- Carries the motor's torque from a finger's drive shaft to the finger's first link, in a force feedback glove.
- Shaft: 3.02 mm with a flat 1.01 from centre, facing along the lever. Shaft and lever must turn as one, without play.
- The lever swings in a 3.4 mm slot in the drive's case, with 7.2 mm of round room at the shaft.
- Two flat faces in that slot, each 2 mm from the shaft's centre line, must stop the lever at −38 and 86.5 degrees.
- The link is a straight nylon bar, 7 mm deep, from 9.5 to 36 mm out. Two M1.6 screws enter it from one side, 12 and 16 mm from the shaft.
- Torque: 0.34 N m peak, either way, and up to 2.9 N m from the link when a wearer pulls against a stop.
- Needed: 400 a year.

The shaft's flat decides the material. Half of it, 1.12 mm wide, takes the torque over the lever's thickness: 3 x 340 / (3.04 x 1.12²) is about 270 MPa at the edge. That is close to the yield of 6061 aluminium, while tempered 420 stainless yields at 600.

The lever is flat, so I cut it by laser from sheet 3.04 mm thick, which leaves 0.18 mm each side in the slot. The D bore is broached to 3.00 mm with the flat at 1.00, and pressed onto the shaft.

The arm is 4 mm wide, so its straight flanks meet the stop faces at the right angles. The hub is 5.5 mm across and clears its room. Two tapped M1.6 holes take the link's screws. At the first one, a forced stop bends it with 2,900 / 7.6 = 380 MPa at most. The arm runs on to 24 mm, past the second screw, to give the nylon a longer hold.

The model, in FreeCAD:

```python
"""Finger lever."""

import math
import FreeCAD as App
import Part
from FreeCAD import Vector

SHAFT_D = 3
SHAFT_FLAT = 1
LEVER_THICK = 3.04
LEVER_WIDTH = 4
LEVER_HUB_R = 2.75
LEVER_TAIL = 6  # a lever runs on past its second screw
screws = (12, 16)  # along the centre line: its two screws


def flatted(diameter, flat, z):
    """A circle with a flat on +X, that far from its centre."""
    half = math.sqrt(diameter**2 / 4 - flat**2)
    low, high = Vector(flat, -half, z), Vector(flat, half, z)
    return Part.Face(Part.Wire([
        Part.LineSegment(low, high).toShape(),
        Part.Arc(high, Vector(-diameter / 2, 0, z), low).toShape(),
    ]))


def lever_outline(z):
    half, end = LEVER_WIDTH / 2, screws[1] + LEVER_TAIL
    neck = math.sqrt(LEVER_HUB_R**2 - half**2)
    a, b = Vector(neck, -half, z), Vector(end, -half, z)
    c, d = Vector(end, half, z), Vector(neck, half, z)
    return Part.Face(Part.Wire([
        Part.LineSegment(a, b).toShape(),
        Part.Arc(b, Vector(end + half, 0, z), c).toShape(),
        Part.LineSegment(c, d).toShape(),
        Part.Arc(d, Vector(-LEVER_HUB_R, 0, z), a).toShape(),
    ]))


part = lever_outline(-LEVER_THICK / 2).extrude(Vector(0, 0, LEVER_THICK))
part = part.cut(flatted(SHAFT_D, SHAFT_FLAT, -LEVER_THICK).extrude(Vector(0, 0, 2 * LEVER_THICK)))
for distance in screws:  # tapped M1.6
    part = part.cut(Part.makeCylinder(0.8, 2 * LEVER_THICK, Vector(distance, 0, -LEVER_THICK)))

result = part
Part.show(result)
```
